Four lifting screws in a transport robot each stand in a matched pair of angular contact bearings, 15 x 32 x 18 mm together, and this part must hold the pair on a 12 mm aluminium base plate; 1,600 a year. With the plate's top as datum, the pair's lower face lies 4 mm below it, the plate has a 36 mm bore and four countersunk M5 holes on a 52 mm circle, a 19 mm spacer turns on the axis below the bearings, and a gear turns 17 mm below the datum. A separate cap will hold the outer rings from above, and the thrust reaches 2.75 kN in either direction.

Thrust comes both ways, so the outer rings need a firm shoulder below and a flat face for the cap above. I turn the housing from free-cutting steel bar, which cuts quickly and expands like the bearing rings.

The 32 mm seat is 18 mm deep, exactly the pair's nominal height, and ends on a lip with a 27 mm bore. The lip's area is π/4 x (32² - 27²) = 232 mm², so 2.75 kN presses on it with 12 MPa. The bore leaves 4 mm round the turning spacer. Seat and lip are bored in one chucking, so that the bearings stand square.

Each bearing may be up to 0.25 mm narrower than 9 mm, so the pair can lie 0.5 mm below the flange's face. The cap alone would then land on the flange, and the pair would shift by that much when the thrust turns upward. I therefore have steel shim rings, 27 mm inside and 31.8 mm outside, fitted between the upper outer ring and the cap. Their stack, up to 0.55 mm thick, stands 0.02 to 0.05 mm above the flange before the cap is screwed down. It is picked with the loose pair standing in its own housing, because cap and shims go onto the screw ahead of the bearings and can't pass them later.

A 36 mm spigot centres the housing in the plate. It reaches 14 mm down and stops 3 mm above the gear. The 64 mm flange stands 14 mm high on the plate and has four 5.5 mm through holes, so the same screws can run up into the cap.

CAD program (OpenSCAD, mm):

```openscad
// Bearing housing, upright as fitted. The datum, the plate's top, lies at z = 68.

$fn = 96;

BASE_Z = 56;
BASE_T = 12;
BASE_TOP = BASE_Z + BASE_T;
SLIP = 0.02;
HOUSING_D = 64;
HOUSING_Z = 54;
HOUSING_PILOT = 36;
HOUSING_PCD = 52;
CAP_BORE = 27;
SCREW_BEARING = [15, 32, 9];
BEARING_Z = 64;
HOUSING_TOP = BEARING_Z + 2 * SCREW_BEARING[2];  // shim rings under the cap make up for narrower bearings
CLEAR_M5 = 5.5;
CHAMFER = 0.5;
eps = 0.01;

module ring(pcd, count, start = 0) {
    for (k = [0 : count - 1])
        rotate([0, 0, start + 360 * k / count])
            translate([pcd / 2, 0, 0])
                children();
}

module body() {
    outer = HOUSING_D / 2;
    pilot = (HOUSING_PILOT - SLIP) / 2;
    bore = CAP_BORE / 2;
    seat = SCREW_BEARING[1] / 2;

    rotate_extrude()
        polygon([
            [bore, HOUSING_Z],
            [pilot - CHAMFER, HOUSING_Z],
            [pilot, HOUSING_Z + CHAMFER],
            [pilot, BASE_TOP],
            [outer, BASE_TOP],
            [outer, HOUSING_TOP - CHAMFER],
            [outer - CHAMFER, HOUSING_TOP],
            [seat + CHAMFER, HOUSING_TOP],
            [seat, HOUSING_TOP - CHAMFER],
            [seat, BEARING_Z],
            [bore, BEARING_Z]
        ]);
}

difference() {
    body();
    ring(HOUSING_PCD, 4, 45)
        translate([0, 0, BASE_TOP - eps])
            cylinder(d = CLEAR_M5, h = HOUSING_TOP - BASE_TOP + 2 * eps);
}
```
